A crossed-roller bearing at the output of a servo actuator needs the front half of its fixed outer race, 1,200 a year. Taking the rear face as datum, 38 rollers of 4 mm lie on a 48.7 mm circle in that plane, tilted 45° to either side in turn, round an inner ring of 47.7 mm; ahead of them a lip seal of 54 mm outside diameter and 4.5 mm width runs on a 44 mm shaft, with its front 9 mm from the datum. The rear half, 70 mm in diameter, meets the datum face with two 3 mm dowels at 45° and 255°, twelve M3 screws from 0° and four from 15°, all on a 64 mm circle with their heads in front, and the joint must keep out water jets while a 1,000 N side load acts 90 mm ahead of it.

The side load tilts the joint with 90 Nm, so the hardest-pulled of the twelve screws sees 4 × 90 / (12 × 0.064) = 469 N. That is light for an M3.

The ring is turned from 100Cr6 tube. Its 45° raceway is induction hardened and ground, and it opens at the rear face so that the wheel can reach it.

In front the ring steps down from 70 to 57.6 mm. This leaves 1.8 mm of wall round the seal and a shoulder for the screw heads. Under the heads 5.5 mm of steel remain.

An O-ring groove 0.65 mm deep lies in the rear face between race and screws, so the screw holes need no seal of their own. The dowel holes are 3.02 mm, a close sliding fit. As they aren't opposite each other, the measured pair of halves goes together only one way.

CAD program (build123d, mm):

```python
"""Front outer ring, with z = 0 at its front face and z pointing rearward; the datum face is at z = 9.

race_z and front_ring_z count from the actuator's output face, 0.5 mm ahead of the ring.
"""

from math import copysign, radians, sqrt, tan
from build123d import *

def C(size):
    return "chamfer", size


def R(size):
    return "radius", size


CLEAR = {2.5: 2.7, 3: 3.4, 4: 4.5, 5: 5.5}  # clearance holes
mouth = 0.25
nose_d = 70
roller_d = 4
roller_preload = 0.003
race_d, race_z, race_gap = 48.7, 9.5, 0.5
vee = (roller_d - roller_preload) / sqrt(2)
flank = vee - race_gap
outer_land_d = race_d + 2 * race_gap
face_groove_w = 1
face_groove_deep = 0.65
output_seal_d, output_seal_w = 54, 4.5
front_ring_z, boss_d, boss_l = 0.5, 57.6, 3.5
front_ring_l = race_z - front_ring_z
bearing_holes = (64, 12, 0)
ring_holes = (bearing_holes[0], 4, 15)
ring_dowels = [(bearing_holes[0], 1, angle) for angle in (45, 255)]  # the halves are a pair, and go together one way only
ring_dowel_slip_d = 3.02
ring_dowel_deep = 3.5
split_ring_bore, split_cord = 57.5, 0.8  # O-ring between the halves: its bore and its cord
split_groove_d = split_ring_bore + split_cord
front_ring_outside = [(boss_d, 0, C(0.4)), (boss_d, boss_l, R(0.5)), (nose_d, boss_l, C(0.4)), (nose_d, front_ring_l, C(0.2))]
front_ring_inside = [(output_seal_d, 0, C(0.3)), (output_seal_d, output_seal_w, R(0.5)), (outer_land_d, output_seal_w),
                     (outer_land_d, front_ring_l - flank), (race_d + 2 * vee, front_ring_l)]
FROM_REAR = Rot(0, 0, 0)


def cornered(points):
    """A closed outline with its corners cut. For each point: its ends, as (diameter, z, radius of the arc that leads there or 0)."""
    flat = [Vector(d / 2, z) for d, z, *_ in points]
    ends = []
    for k, point in enumerate(points):
        if len(point) == 2:
            ends.append([(*point, 0)])
            continue
        kind, size = point[2]
        back, on = (flat[k - 1] - flat[k]).normalized(), (flat[(k + 1) % len(flat)] - flat[k]).normalized()
        leg = size if kind == "chamfer" else size / tan(radians(back.get_angle(on)) / 2)
        first, last = flat[k] + back * leg, flat[k] + on * leg
        ends.append([(2 * first.X, first.Y, 0), (2 * last.X, last.Y, 0 if kind == "chamfer" else copysign(size, back.cross(on).Z))])
    return ends


def section(outside, inside):
    """Half the section of a turned piece, with its chamfers and radii."""
    points = [(d / 2, z, radius) for ends in cornered(outside + inside[::-1]) for d, z, radius in ends]
    with BuildSketch() as half:
        with BuildLine():
            for start, end in zip(points, points[1:] + points[:1]):
                RadiusArc(start[:2], end[:2], end[2]) if end[2] else Line(start[:2], end[:2])
        make_face()
    return Plane.XZ * half.sketch


def band(inner_d, outer_d, z, width):
    """The section of a plain ring or groove."""
    return section([(outer_d, z), (outer_d, z + width)], [(inner_d, z), (inner_d, z + width)])


def spots(circle, z=0, facing=FROM_REAR):
    """The places of a hole circle in the plane z."""
    pcd, count, first = circle
    return [Rot(0, 0, first + 360 * k / count) * Pos(pcd / 2, 0, z) * facing for k in range(count)]


def chamfered_hole(d, deep=None, size=mouth):
    CounterSinkHole(d / 2, d / 2 + size, deep, counter_sink_angle=90)


with BuildPart() as ring:
    revolve(section(front_ring_outside, front_ring_inside), Axis.Z)
    revolve(band(split_groove_d - face_groove_w, split_groove_d + face_groove_w, front_ring_l - face_groove_deep, face_groove_deep), Axis.Z, mode=Mode.SUBTRACT)
    with Locations(spots(bearing_holes) + spots(ring_holes)):
        Hole(CLEAR[3] / 2)
    with Locations([place for dowel in ring_dowels for place in spots(dowel, front_ring_l)]):
        chamfered_hole(ring_dowel_slip_d, ring_dowel_deep)

result = ring.part
```
